This part keeps a slide-in battery in a portable instrument until the user presses it through a window in the housing's left wall. Yearly need: 8,000.

Origin: the axis of a fixed upright pin, at its lower end. x points into the housing, y toward the battery, z up.
- Pin: 17 mm long, 6.1 mm across at the top, tapering 0.5° downward.
- Finger window: y 6 to 22.5, z 0 to 17; the wall's inner face lies at x = −6.1.
- The battery's side wall, 1.6 mm thick, faces the catch at y = 37.8. Its window runs from x 47 to 53.1 and z −0.8 to 9.2. The battery leaves toward −x.
- A return spring, 5 mm across and giving 5 N, stands on the housing at x = 9, y = 14, z = 12.5.
- Stops allow 3.6° of swing.
- Ejector, contacts and the battery's weight push it outward with up to 20 N; this must not open the catch.

The outward push must not turn the catch, so the hook's face lies square to the line from the hook to the pivot. A strut on that line carries the push to the pin. Because it slants, 20 N outward becomes about 25 N along it. It is about 3.6 × 8 mm and 65 mm long: 0.9 MPa, and it would buckle only near 190 N.

Pressing turns the part by 3.6°. The button moves about 0.9 mm, while the hook, 53 mm inward, draws back 3.3 mm and clears the battery's wall by about 1.5 mm.

I mould it in acetal, which slides on the pin without grease. A 3.2 mm front wall fills the finger window from behind and has a shallow dish for the finger. A 3 mm arm joins it to the hook and closes a triangle with the strut. The bore tapers with the pin and leaves 0.25 mm of play. A hole cores out the thick corner at the hook. Two small slides form the dish and the spring's pocket.

The part in OpenSCAD (millimetres):

```openscad
/*
Battery catch. A pawl that props the battery; its hook's face lies square to the line to its pivot. Its front wall is the button.

Drawn in the instrument's coordinates: the lower end of the pin's axis, the brief's origin, lies at (-73, -42, 29.5).
*/

$fn = 96;
eps = 0.01;

BAY_Y = [-5, 95];
SPIGOT = 6.1;
BUTTON_Y = [-36, -19.5];
BUTTON_Z = [29.5, 46.5];
CATCH_AT = [-73, -42];
CATCH_FACE = -78.8;
CATCH_HOOK = -20;
CATCH_SPRING_Y = -28;
CATCH_SPRING_Z = 42;
CATCH_SPRING_X = [-76.8, -64];

bottom = BUTTON_Z[0] + 0.2;
top = BUTTON_Z[1] - 0.1;
tip = BAY_Y[0] + 2.5;
x = CATCH_AT[0];
y = CATCH_AT[1];

// The inward normal of the side from a to b, of an anticlockwise outline.
function inward(a, b) = [a[1] - b[1], b[0] - a[0]] / norm(b - a);

// A convex, anticlockwise outline with each side moved inwards by d.
function inset(points, d) =
    let (n = len(points))
    [for (i = [0 : n - 1])
        let (
            before = inward(points[(i + n - 1) % n], points[i]),
            after = inward(points[i], points[(i + 1) % n])
        )
        points[i] + d * (before + after) / (1 + before * after)];

// An upright prism from z[0] to z[1], narrowing by the draft.
// Its points outline a convex shape, anticlockwise.
module prism(points, z, draft = 0) {
    n = len(points);
    upper = inset(points, (z[1] - z[0]) * tan(draft));
    polyhedron(
        points = concat(
            [for (p = points) [p[0], p[1], z[0]]],
            [for (p = upper) [p[0], p[1], z[1]]]
        ),
        faces = concat(
            [[for (i = [0 : n - 1]) i]],
            [[for (i = [n - 1 : -1 : 0]) n + i]],
            [for (i = [0 : n - 1]) [i, n + i, n + (i + 1) % n, (i + 1) % n]]
        )
    );
}

module block(x, y, z, draft = 0) {
    prism([[x[0], y[0]], [x[1], y[0]], [x[1], y[1]], [x[0], y[1]]], z, draft);
}

// An upright boss, d across at z[0].
module post(at, d, z, draft = 0) {
    h = z[1] - z[0];
    translate([at[0], at[1], z[0]])
        cylinder(h = h, r1 = d / 2, r2 = d / 2 - h * tan(draft));
}

// An upright through hole, d across at its top z[0], narrowing down to z[1].
module hole(at, d, z, draft = 0) {
    h = z[0] - z[1];
    translate([at[0], at[1], z[1] - eps])
        cylinder(
            h = h + 2 * eps,
            r1 = d / 2 - (h + eps) * tan(draft),
            r2 = d / 2 + eps * tan(draft)
        );
}

// the arm, and the hook at its end, whose back slopes down through the arm
module arm() {
    block([CATCH_FACE + 1, CATCH_HOOK], [-11, -8], [bottom, bottom + 8], 0.5);
}

module hook() {
    foot = CATCH_HOOK - 6 - 3 * 3 / (tip + 8);
    prism(
        [
            [foot, -11],
            [CATCH_HOOK + 2, -11],
            [CATCH_HOOK + 2, -7],
            [CATCH_HOOK - 1.3, tip],
            [CATCH_HOOK - 3, tip]
        ],
        [bottom, bottom + 8],
        0.5
    );
}

// the strut along that line
module strut() {
    prism(
        [[x + 1, y - 1.5], [CATCH_HOOK + 2, -9], [CATCH_HOOK - 3, -8], [x - 1, y + 1.5]],
        [bottom, bottom + 8],
        0.5
    );
}

module recess() {
    size = [BUTTON_Y[1] - BUTTON_Y[0] - 4, BUTTON_Z[1] - BUTTON_Z[0] - 4];
    translate([
        CATCH_FACE - 1,
        (BUTTON_Y[0] + BUTTON_Y[1]) / 2,
        (BUTTON_Z[0] + BUTTON_Z[1]) / 2
    ])
        rotate([90, 0, 90])
            linear_extrude(1.4)
                offset(r = 1) offset(delta = -1)
                    square(size, center = true);
}

module spring_seat() {
    translate([CATCH_SPRING_X[0], CATCH_SPRING_Y, CATCH_SPRING_Z])
        rotate([90, 0, 90])
            cylinder(h = 2, d = 5.3);
}

module catch() {
    difference() {
        union() {
            post(CATCH_AT, 10.4, [bottom, top], 0.5);
            block([CATCH_FACE, CATCH_FACE + 3.2], [y, -8], [bottom, top], 0.5);
            arm();
            hook();
            strut();
        }
        hole(CATCH_AT, SPIGOT + 0.25, [top, bottom], 0.5);
        hole([CATCH_HOOK - 2.2, -7.5], 3.2, [bottom + 8, bottom], 0.5);
        recess();
        spring_seat();
    }
}

catch();
```
